This is the floor and camera face of a barn robot's head. Distances run rearward from the front edge where floor and face meet. A plastic casing lies on top, held by M6 screws at ±62 across at 60 and 248, and ±46 at 433. A vision computer needs four M4 threads, 70 × 128, centred at 125. Two guide pins, 22 mm thick with 6 mm spigots, hang at ±62 at 15; a 32 mm sensor hangs from two M4 screws, ±9 at 461. Cables pass in grommets for 20 mm holes at 211 and 298 and a 35 mm hole at 350. The camera looks 31° down. Up the face, it hangs on M5 screws at ±58, 47 and 78 up; its 96 × 72 pane is glued behind, centred at 47, and a 10 mm air spigot enters at 94. Mast, neck and a channel support the floor from below. Width is limited to 150. Wet barn air; 300 a year.

Camera, computer, guides and casing all locate on this piece, so floor and face are one sheet with a single fold. Two welded plates would need a jig to hold the 31°.

I use 3.04 mm S235, 144 mm wide, as the supports below do the stiffening. The floor is 487 mm long and the face 127. Every hole is laser-cut in the flat except the two M4 threads for the sensor, which are drilled and tapped.

The fold's outer radius is 6.2 mm, so the flat floor begins 3.5 mm behind the edge. The guide pins begin at 4 mm and just sit flat.

The window is 84 × 60 mm, which leaves 6 mm all round to glue the pane. Four 6 mm holes take the pilots of M4 weld nuts, since the sheet alone gives only four turns, enough just for the light sensor. The rear corners are rounded to 66 mm. It is powder coated after welding.

CAD program (FreeCAD, mm):

```python
"""Head plate. The origin lies on the floor's underside, 353 behind the front edge; y runs rearward and z up."""

import math
import FreeCAD as App
import Part
from FreeCAD import Vector

G16, G14, G13, G11 = 1.52, 1.9, 2.28, 3.04
P5 = 4.76
P8 = 7.94
BEND_R = {G16: 2, G14: 2, G13: 3, G11: 3.2, P5: 5.5, P8: 10}
CLEAR = {3: 3.4, 4: 4.5, 5: 5.5, 6: 6.6, 8: 9, 10: 11}
WELD_NUTS = {4: (9, 3.5, 6), 5: (10, 4, 7), 6: (11, 5, 8)}  # DIN 929: flats, height, and the hole for its pilot
SMALL_WAY = 20
WIDE_WAY = 35
SIDES = (1, -1)  # left, right
LID_TOP = 665
SEAL_GAP = 1.5
FOOT_Z = LID_TOP + SEAL_GAP
FOOT_TOP = FOOT_Z + P5
TUBE_Y = -55
NECK_Y = 12
NECK_LEAN = 11
NECK_D = 52
HOSE_BORE = 10
HEAD_Z = 891
RIVET_HEAD = SEAL_GAP
PLATE_Z = HEAD_Z - RIVET_HEAD - G11  # underside of the head plate
HEAD_SCREWS = [(side * x, y) for x, y in ((46, 80), (62, -105), (62, -293)) for side in SIDES]
FACE_Y, FACE_LEAN, FACE_W, FACE_H = -353, 31, 144, 127
WINDOW_W = 84
WINDOW_H = 60
WINDOW_S = 47
FACE_SCREWS = [(side * 58, s) for s in (47, 78) for side in SIDES]
OUTLET_S = 94
VISION_Y, VISION_SCREWS = -228, (70, 128)
PIN_X = 62
PIN_Y = -338
PORT_HOLE_Y = -142
SONAR_SCREW_Y = 108
SONAR_PITCH = 18


def sin(degrees):
    return math.sin(math.radians(degrees))


def cos(degrees):
    return math.cos(math.radians(degrees))


def tan(degrees):
    return math.tan(math.radians(degrees))


def grid(across, along, x=0, y=0):
    """The four corners of a screw pattern."""
    return [(x + a * across / 2, y + b * along / 2) for b in SIDES for a in SIDES]


def pair(at, across=0, along=0):
    """Two screws, one each side of a point."""
    return [(at[0] + side * across / 2, at[1] + side * along / 2) for side in SIDES]


NECK_HOLE_Y = NECK_Y + NECK_D / 2 / cos(NECK_LEAN)
NECK_H = PLATE_Z - FOOT_TOP
NECK_WAY_Y = NECK_HOLE_Y - NECK_H * tan(NECK_LEAN)
SONAR_SCREWS = pair((0, SONAR_SCREW_Y), SONAR_PITCH)

top = (FACE_Y - FACE_H * sin(FACE_LEAN), FACE_H * cos(FACE_LEAN))
# on the camera face: y up its slope, z outward
face = App.Placement(Vector(0, FACE_Y, 0), App.Rotation(Vector(1, 0, 0), 90 + FACE_LEAN))

# The section of the folded sheet, with both arcs of the bend about one centre
x = -FACE_W / 2
inner = BEND_R[G11]
outer = inner + G11
centre = Vector(x, FACE_Y + outer * tan((90 - FACE_LEAN) / 2), outer)


def bend(radius):
    """Three points along the bend, from the camera face to the floor."""
    angles = (180 + FACE_LEAN, 225 + FACE_LEAN / 2, 270)
    return [centre + Vector(0, radius * cos(a), radius * sin(a)) for a in angles]


near, far = bend(outer), bend(inner)
near_top = Vector(x, *top)
far_top = near_top + Vector(0, G11 * cos(FACE_LEAN), G11 * sin(FACE_LEAN))
near_end, far_end = Vector(x, 134, 0), Vector(x, 134, G11)
section = Part.Wire([
    Part.LineSegment(near_top, near[0]).toShape(),
    Part.Arc(*near).toShape(),
    Part.LineSegment(near[2], near_end).toShape(),
    Part.LineSegment(near_end, far_end).toShape(),
    Part.LineSegment(far_end, far[2]).toShape(),
    Part.Arc(*far[::-1]).toShape(),
    Part.LineSegment(far[0], far_top).toShape(),
    Part.LineSegment(far_top, near_top).toShape(),
])
plate = Part.Face(section).extrude(Vector(FACE_W, 0, 0))
plate = plate.makeFillet(66, [e for e in plate.Edges if abs(e.Length - G11) < 0.01 and e.CenterOfMass.y > 133.99])
plate = plate.makeFillet(6, [e for e in plate.Edges if abs(e.Length - G11) < 0.01 and e.CenterOfMass.z > top[1]])

# Holes run 1 past the sheet on each side
holes = []
for points, d in (
    (HEAD_SCREWS, CLEAR[6]), (pair((0, PIN_Y), 2 * PIN_X), 6.3), (grid(*VISION_SCREWS, y=VISION_Y), WELD_NUTS[4][2]),
    ([(0, PORT_HOLE_Y), (0, TUBE_Y)], SMALL_WAY), ([(0, NECK_WAY_Y)], WIDE_WAY), (SONAR_SCREWS, 4),
):
    for px, py in points:
        holes.append(Part.makeCylinder(d / 2, G11 + 2, Vector(px, py, -1)))

window = Part.makeBox(WINDOW_W, WINDOW_H, G11 + 2, Vector(-WINDOW_W / 2, WINDOW_S - WINDOW_H / 2, -G11 - 1))
window = window.makeFillet(3, [e for e in window.Edges if e.BoundBox.ZLength > 1])
face_holes = [window]
for px, s in FACE_SCREWS:
    face_holes.append(Part.makeCylinder(CLEAR[5] / 2, G11 + 2, Vector(px, s, -G11 - 1)))
face_holes.append(Part.makeCylinder(HOSE_BORE / 2 + 0.2, G11 + 2, Vector(0, OUTLET_S, -G11 - 1)))
holes += [hole.transformed(face.toMatrix()) for hole in face_holes]

result = plate.cut(holes)
Part.show(result)
```
